Two upright walls carry a robot's deck down to its base plate, one ahead of and one behind the drive bay, 600 a year in all. Heights are from the plate, and x from the middle. Deck rails rest 181 mm up, held by M5 screws at x = ±95, 12 mm into the bay; a bracket or cable clips fix at ±70 in the same row. The plate has M5 threads at x = ±64 and ±90, 14 mm outside the bay. A battery 76 mm wide and 74 mm high passes through the middle. Suspension bridges fix at x = ±72 and ±94, 144 mm up. The rear wall also carries a motor driver on M4 screws, 104 x 78 mm centred 130 mm up, and passes two cables in 25 mm grommets at x = ±72, 41 mm up. Tyres run at x = ±108. One wall may carry 600 N.

The load is small and the wall is full of openings, so a bent sheet does it: 1.9 mm DC01, laser-cut, 206 mm wide and zinc-plated. All holes for both places are in one blank, so the same piece serves at the front and, turned round, at the rear.

An arch 90 mm wide and 83 mm high clears the battery by 7 mm a side and 9 mm on top. Its upper corners have a 20 mm radius. Two legs remain, and an off-centre load may put all 600 N on one. Beside the grommet a leg is 33 mm wide; even if it were that narrow over its full 181 mm, it would buckle only at about 1.2 kN.

The foot flange points out of the bay and the top flange into it, each 24 mm deep, to meet their screws. The top flange takes press nuts, so the rails are screwed down from above.

The model, in build123d:

```python
"""Bulkhead. y = 0 is the face toward the drive bay, z = 0 the floor."""

from build123d import *

FRAME = 1.9
PLATE = 3.04
CLEAR = {2.5: 2.9, 3: 3.4, 4: 4.5, 5: 5.5, 6: 6.6}  # clearance holes
CLINCH = {3: (4.2, 6.3, 1.5), 4: (5.4, 7.9, 2), 5: (6.4, 8.7, 2)}  # shank, body, height
SKIRT_Z = 96
RAIL_LOW = 280
BASE_TOP = SKIRT_Z + PLATE
BULKHEAD_X = 103
ARCH_X = 45
ARCH_Z = 182
ARCH_R = 20
BULKHEAD_FLANGE, FOOT_HOLE_Y, FOOT_HOLES_X, TOP_HOLE_Y, TOP_HOLE_X = 24, 14, (64, 90), 12, 95
TOP_CLIP_X = 70
GROMMET_HOLE, GROMMETS = 25, [(s * 72, 140) for s in (1, -1)]
BRIDGE_HOLES_X = (72, 94)
BRIDGE_HOLE_Z = 243
DRIVER_Z = 229
DRIVER_HOLES = (104, 78)


def grid(across, along, x=0, y=0):
    """The four corners of a hole pattern about x, y."""
    return [(x + s * across / 2, y + t * along / 2) for s in (1, -1) for t in (1, -1)]


def bent(plane, t, *corners, r=None):
    """Section of a bent sheet, through the corners of its middle line; the inner radius is r, or one thickness."""
    with BuildSketch(plane) as section:
        with BuildLine():
            FilletPolyline(*corners, radius=(r or t) + t / 2)
        trace(line_width=t)
    return section.sketch


def rounds(plane, d, spots):
    """Circles of one diameter."""
    with BuildSketch(plane) as circles:
        with Locations(*spots):
            Circle(d / 2)
    return circles.sketch


def patch(plane, u, v, r=0):
    """A rectangle from u[0] to u[1] and from v[0] to v[1], with corners of radius r."""
    with BuildSketch(plane) as area:
        with Locations((sum(u) / 2, sum(v) / 2)):
            Rectangle(abs(u[1] - u[0]), abs(v[1] - v[0]))
        if r:
            fillet(area.vertices(), r)
    return area.sketch


def level(z):
    return Plane.XY.offset(z)


y, low, top = FRAME / 2, BASE_TOP + FRAME / 2, RAIL_LOW - FRAME / 2
both = lambda xs, v: [(s * x, v) for s in (1, -1) for x in xs]
with BuildPart() as bulkhead:
    extrude(bent(Plane.YZ, FRAME, (BULKHEAD_FLANGE, low), (y, low), (y, top), (FRAME - BULKHEAD_FLANGE, top)), BULKHEAD_X, both=True)
    extrude(patch(Plane.XZ, (-ARCH_X, ARCH_X), (0, ARCH_Z), ARCH_R), BULKHEAD_FLANGE, both=True, mode=Mode.SUBTRACT)  # over the battery
    with BuildSketch():
        with Locations(*both(FOOT_HOLES_X, FOOT_HOLE_Y)):
            Circle(CLEAR[6] / 2)
    extrude(amount=BASE_TOP + FRAME, mode=Mode.SUBTRACT)
    extrude(rounds(level(RAIL_LOW), CLINCH[5][0], both([TOP_HOLE_X, TOP_CLIP_X], -TOP_HOLE_Y)), -FRAME, mode=Mode.SUBTRACT)
    with BuildSketch(Plane.XZ):
        with Locations(*GROMMETS):
            Circle(GROMMET_HOLE / 2)
        with Locations(*both(BRIDGE_HOLES_X, BRIDGE_HOLE_Z)):
            Circle(CLEAR[6] / 2)
        with Locations(*grid(*DRIVER_HOLES, 0, DRIVER_Z)):
            Circle(CLINCH[4][0] / 2)
    extrude(amount=-FRAME, mode=Mode.SUBTRACT)

result = bulkhead.part
```
